We need 1,500 rods a year that join a handle to a hot heating block so that the block can be lifted out.
- The block's hole is threaded M8 x 1, 14 mm deep from its top face.
- A plastic handle is moulded over the other end. It covers 6 mm of rod, and its finger lobes hang 3.5 mm lower than that.
- Small tubes stand 10 mm above the block. Leave at least 50 mm between them and the lobes for a gloved hand.
- Lifting force up to 50 N, tightening torque 200 N mm; the handle must neither pull off nor spin.
- Between uses the rod slides lengthways into a round seat of 8.2 mm.
- Block at up to 130 °C; damp laboratory air.

An M8 thread and an 8.2 mm seat both suit plain 8 mm bar, so the rod is turned from free-cutting steel at its full diameter, blackened, and kept oiled against rust.

Length follows from the hand. Of 90 mm, 6 go into the handle and 10 into the block. Less the 3.5 mm of lobe, 70.5 mm stay clear above the block, or about 60 above the tubes.

At the handle end a groove, 1.5 mm wide with a 6.8 mm root, is centred 3.5 mm from the end. Plastic flows into it and holds the pull. The root is about as thin as the thread's core, and 50 N / 36.3 mm² is only 1.4 MPa. A straight knurl on the same end stops the handle spinning: on a smooth end, only the plastic's shrinkage would resist the 200 N mm. It has 31 teeth at 0.8 mm pitch, 0.3 mm deep, with their crests at the bar's 8 mm, and covers the first 5 mm, so that it stays inside the handle. Chamfer and groove leave 2.8 mm of it at full depth. There the 200 N mm is 50 N at the rod's surface, on 50 mm² of plastic between the teeth: about 1 MPa. Both ends have a 0.7 mm chamfer, which starts the thread in the block and eases the rod into the mould.

The part in build123d (millimetres):

```python
"""Lifter rod."""

from functools import cache
from build123d import *

UP = (Align.CENTER, Align.CENTER, Align.MIN)
LIFT_THREAD = 8
ROD_D = LIFT_THREAD
ROD_L = 90
END_CHAMFER = 0.7
ROD_GROOVE = (6.8, 1.5, 3.5)  # root, width and place of the groove that keys into the grip
ROD_KNURL = (31, 0.3, 5)  # teeth (0.8 pitch), depth and length of the straight knurl that stops the grip spinning


@cache
def make_lifter_rod():
    """Runs from its knurled, grooved handle end at z = 0 to its M8 x 1 end; the thread is not drawn."""
    with BuildPart() as rod:
        Cylinder(ROD_D / 2, ROD_L, align=UP)
        chamfer(rod.edges().filter_by(GeomType.CIRCLE), END_CHAMFER)
        with BuildSketch(Plane.XZ):
            with Locations((ROD_D / 2, ROD_GROOVE[2])):
                Rectangle(ROD_D - ROD_GROOVE[0], ROD_GROOVE[1])
        revolve(mode=Mode.SUBTRACT)
        with BuildSketch():  # the knurl's 90 degree notches
            with PolarLocations(ROD_D / 2, ROD_KNURL[0]):
                RegularPolygon(ROD_KNURL[1], 4)
        extrude(amount=ROD_KNURL[2], mode=Mode.SUBTRACT)
    return rod.part


result = make_lifter_rod()
```
